Hinged lid over the mouth of a 30-litre spray tank. It also carries a smaller filler cap. 2,000 a year.

Datum: middle of the tank collar's top face, x lengthwise.
- Collar: 233.8 × 113.8 mm at its foot, 12.5 mm below the datum.
- Foam seal on the collar: 233 × 113 mm outside, 10 mm wide, 6 mm thick, to be pressed to about 4 mm. It pushes back with some 50 N.
- Hinge: 3 mm pin at x = −126, 3.5 mm below the datum, in two collar forks 4.6 mm wide at y = ±19.5. The lid must stay open by itself.
- Latch: a hook 70 mm wide pulls down at x = 126, 8 mm above the datum. Its 0.8 mm lip drops in 2.6 mm further inward.
- Filler cap: rubber plug 53.2 mm across, seated 20.5 mm above the datum at the centre. Its hinge pin, 3 mm, lies at y = 51, 23.5 mm up; its lug is 18 mm wide.
- Crop chemicals, sun.

The lid is held only at its two ends, while the seal pushes up all along the sides. Stiff long sides decide the shape.

A skirt hangs round the collar and makes each side wall 29 mm deep and 2.5 mm thick. Half the seal's load bends that wall by about 0.2 mm. Cut off at the seal, it would be 12.5 mm deep and bend by about 2 mm, which is all the squeeze there is. The skirt also centres the lid, with about 0.6 mm of play, and runs out toward the ends to clear hinge and latch.

PP-GF30 resists the chemicals and is stiffer than plain PP. Sun turns it brittle unless it is stabilised, so the grade must be a black, UV-stabilised one. Moulding forms all the details at once; only the pin holes are drilled.

- An inner rib presses the outer half of the foam.
- Four lugs take the hinge pin. Tails on them meet the collar and hold the open lid at about 116°.
- A bevelled ledge lets the hook ride up, and a bead keeps its lip.
- The round neck is about 52 mm inside, so the cap's plug grips.

CAD program (build123d, mm):

```python
"""Lid. x and y are as in the brief; the brief's datum, the collar's top face, lies at z = 754.5 (COLLAR_TOP)."""

import math
from build123d import *

DRAFT = 1
NOOK = 1.2
RIB_NOOK = 0.8
X, Y, Z = Vector(1, 0, 0), Vector(0, 1, 0), Vector(0, 0, 1)
BOTH = (-1, 1)
CUT = Mode.SUBTRACT


def tan(angle):
    return math.tan(math.radians(angle))


def outline(points, radius=0):
    """A polygon whose corners are rounded by their third number, or else by radius."""
    if sum(a[0] * b[1] - b[0] * a[1] for a, b in zip(points, [*points[1:], points[0]])) < 0:
        points = points[::-1]
    bends = []
    for before, p, after in zip([points[-1], *points], points, [*points[1:], points[0]]):
        at, r = Vector(p[:2]), p[2] if len(p) > 2 else radius
        back, on = (Vector(before[:2]) - at).normalized(), (Vector(after[:2]) - at).normalized()
        half = math.radians(back.get_angle(on)) / 2
        bends.append((at + back * (r / math.tan(half)), at + (back + on).normalized() * (r / math.sin(half) - r), at + on * (r / math.tan(half))) if r else (at, at, at))
    edges = []
    for (start, middle, end), (following, _, _) in zip(bends, [*bends[1:], bends[0]]):
        if (end - start).length > 1e-6:
            edges.append(Edge.make_three_point_arc(start, middle, end))
        if (following - end).length > 1e-6:
            edges.append(Edge.make_line(end, following))
    return Face(Wire(edges))


def oblong(x0, x1, y0, y1, radius=0):
    return outline([(x0, y0), (x1, y0), (x1, y1), (x0, y1)], radius)


def prism(face, start, end, draft=0, plane=Plane.XY):
    """A sketch extruded from one level of a plane to another; with draft it narrows as it goes."""
    solid = extrude(face, abs(end - start), dir=Z, taper=draft, mode=Mode.PRIVATE).solid()
    return plane.offset(start).location * (solid if end > start else solid.mirror(Plane.XY))


def pad(face, start, end, draft=0, plane=Plane.XY, mode=Mode.ADD):
    add(prism(face, start, end, draft, plane), mode=mode)


def pad_across(face, low, high, draft=DRAFT, plane=Plane.XY, parting=0, mode=Mode.ADD):
    """A pad that is widest at the parting and has draft toward both ends."""
    add(prism(face, parting, low, draft, plane).fuse(prism(face, parting, high, draft, plane)), mode=mode)


def post(at, along, d, length, draft=0, mode=Mode.ADD):
    """A round boss, pin or hole that starts at a point with diameter d."""
    plane = Plane(at, z_dir=along)
    add(Solid.make_cone(d / 2, d / 2 - length * tan(draft), length, plane) if draft else Solid.make_cylinder(d / 2, length, plane), mode=mode)


def nooks(solid, *levels):
    """The sharp inside corners; with levels, those that lie flat at one of these heights."""
    normals = {}
    for face in solid.faces():
        for edge in filter(lambda edge: edge.length > 0.01, face.edges()):
            if not levels or any(all(abs((edge @ t).Z - z) < 0.01 for t in (0, 0.4, 1)) for z in levels):
                normals.setdefault(edge, []).append(face.normal_at(edge @ 0.5))
    return [edge for edge, ways in normals.items() if ways[0].get_angle(ways[-1]) > 45 and ways[0].cross(ways[-1]).dot(edge % 0.5) < 0]


def plain(at, along, d, depth, **more):
    """A drilled hole."""
    return dict(at=Vector(at), along=Vector(along).normalized(), d=d, depth=depth, **more)


def drill(holes):
    tools = []
    for hole in holes:
        sizes = [(hole.get("ream", hole["d"]), hole["depth"]), *([(hole["tap"], hole["tap_depth"])] if "tap" in hole else [])]
        tools += [Solid.make_cylinder(d / 2, depth + 2, Plane(hole["at"] - hole["along"] * 2, z_dir=hole["along"])) for d, depth in sizes]
        if wide := hole.get("countersink"):
            tools.append(Solid.make_cone(wide / 2 + 0.5, 0, wide / 2 + 0.5, Plane(hole["at"] - hole["along"] * 0.5, z_dir=hole["along"])))
    add(tools, mode=CUT)


NECK_TOP = 750
LID_SIZE, LID_CORNER, LID_WALL = (240, 120), 30, 2.5
GASKET_FITTED = 2
LID_SEAL_FITTED = 4
SEAL_RIB = (5.2, 7.5)
SKIRT_ENDS = (96, 118)  # between these the skirt runs out, to clear the hinge and the latch
COLLAR_LOW, COLLAR_TOP, LID_TOP, LID_DIP = 742, NECK_TOP + GASKET_FITTED + 2.5, 771, 6
LID_PIN, LID_PIN_D = (126, 751), 3
LID_LUGS = (-19.5, -6.5, 6.5, 19.5)
LUG_WIDE = 4
LATCH_HALF = 35
LUG_TAIL = (10, 5.4)  # ahead of the pin and below it: it stops the open lid on the collar
FILLER_D, FILLER_TOP = 52, 775
CAP_PIN = (51, 778)
CAP_LUG = 9
CAP_TOP = 784
LID_LOW, LID_LEDGE = COLLAR_TOP + LID_SEAL_FITTED, 4
LEDGE_LEAD = 1.6  # the bevel on which the latch rides up
LIP_BEHIND = 2.6


def lid_face(inset=0):
    return oblong(inset - LID_SIZE[0] / 2, LID_SIZE[0] / 2 - inset, inset - LID_SIZE[1] / 2, LID_SIZE[1] / 2 - inset, LID_CORNER - inset)


def lid_body(inset):
    top = LID_TOP - inset
    with BuildPart() as body:
        pad(lid_face(inset), COLLAR_LOW, top, DRAFT)
        chamfer(body.edges().group_by(Axis.Z)[-1], 2.5 - 0.5 * inset)
        pad(lid_face(19 - inset), top, top - LID_DIP, 15, mode=CUT)
        pad(oblong(inset - 88, 88 - inset, inset - 20, 20 - inset, 6 - inset), top - LID_DIP, top - 2, 15)
        for k in BOTH:
            pad(oblong(-24 - inset, 24 + inset, *sorted((k * (LID_SIZE[1] / 2 - 4.5 - inset), k * 70)), 3), LID_TOP, top - 7, 10, mode=CUT)
        post((0, 0, top - LID_DIP), Z, FILLER_D + 2 * LID_WALL + 0.6 - 2 * inset, FILLER_TOP - LID_TOP + LID_DIP + 2 * inset, DRAFT)
    return body.part


def skirt_line(reach):
    """The lid's lower edge, as x and z."""
    half = [(SKIRT_ENDS[0], COLLAR_LOW), (SKIRT_ENDS[1], LID_LOW), (reach, LID_LOW)]
    return [*((-x, z) for x, z in reversed(half)), *half]


def lid_moulding():
    """Its skirt makes each long side a beam 29 deep, and centres it on the collar."""
    (pin, z), (long, wide) = LID_PIN, LID_SIZE
    with BuildPart() as seal_rib:
        pad(lid_face(SEAL_RIB[0]), LID_TOP, LID_LOW, 0.6)
        pad(lid_face(SEAL_RIB[1] - 0.1), LID_LOW, LID_TOP, 0.6, mode=CUT)
        pad(lid_face().cut(lid_face(SEAL_RIB[1] + 3)).face(), LID_TOP - LID_WALL, LID_TOP)
        fillet(nooks(seal_rib.part), RIB_NOOK)
    with BuildPart() as lid:
        add(lid_body(0))
        pad(outline([*skirt_line(long), (long, CAP_TOP), (-long, CAP_TOP)]), -wide, wide, plane=Plane.XZ, mode=Mode.INTERSECT)
        for y in LID_LUGS:
            with BuildPart():
                pad_across(oblong(-pin - LUG_TAIL[0], 2.5 - LID_SIZE[0] / 2, y - LUG_WIDE / 2, y + LUG_WIDE / 2, 1), z - LUG_TAIL[1], LID_TOP, 0.6, parting=LID_LOW)
                pad(outline([(-pin - LUG_TAIL[0] - 1, z - LUG_TAIL[1]), (-pin + 2, z - LUG_TAIL[1]), (-pin + 5, z - 2), (-pin + 5, LID_LOW), (-pin + 10, LID_LOW), (-pin + 10, LID_TOP - 1), (-pin + 6, LID_TOP - 1), (-pin - LUG_TAIL[0] - 1, LID_LOW)]), -30, 30, plane=Plane.XZ, mode=Mode.INTERSECT)
        for k in BOTH:
            pad(oblong(k * (CAP_LUG + 2) - 1.8, k * (CAP_LUG + 2) + 1.8, CAP_PIN[0] - 4.5, CAP_PIN[0] + 4.5, 1), LID_TOP - 1, CAP_PIN[1] + 4.5, 0.6)
        with BuildPart():
            root, tip, top = LID_SIZE[0] / 2 - 3, pin + LEDGE_LEAD, LID_LOW + LID_LEDGE
            pad(oblong(root, tip, 6 - LATCH_HALF, LATCH_HALF - 6, 1), LID_LOW, top, DRAFT)
            pad(outline([(root, LID_LOW), (tip, LID_LOW), (tip, top - LEDGE_LEAD), (pin, top), (pin - 0.8, top), (pin - LIP_BEHIND + 0.6, top - 1.5), (root, top - 1.5)]), -LATCH_HALF, LATCH_HALF, plane=Plane.XZ, mode=Mode.INTERSECT)
        add(lid_body(LID_WALL).cut(seal_rib.part), mode=CUT)
        fillet([edge for edge in nooks(lid.part) if abs(edge.center().X) < long / 2 - 12 and abs(edge.center().Y) < wide / 2 - 16], NOOK)
        fillet([edge for edge in nooks(lid.part) if edge.length > 30 and (abs(edge.center().Y) > wide / 2 - 4 or root < edge.center().X < long / 2)], RIB_NOOK)
    return lid.part


def lid_holes():
    hinge = [plain((-LID_PIN[0], k * (LID_LUGS[-1] + LUG_WIDE / 2), LID_PIN[1]), -k * Y, LID_PIN_D + 0.2, LID_LUGS[-1]) for k in BOTH]
    return [*hinge, plain((-CAP_LUG - 3.8, *CAP_PIN), X, LID_PIN_D - 0.1, 2 * CAP_LUG + 10)]


with BuildPart() as lid:
    add(lid_moulding())
    drill(lid_holes())

result = lid.part
```
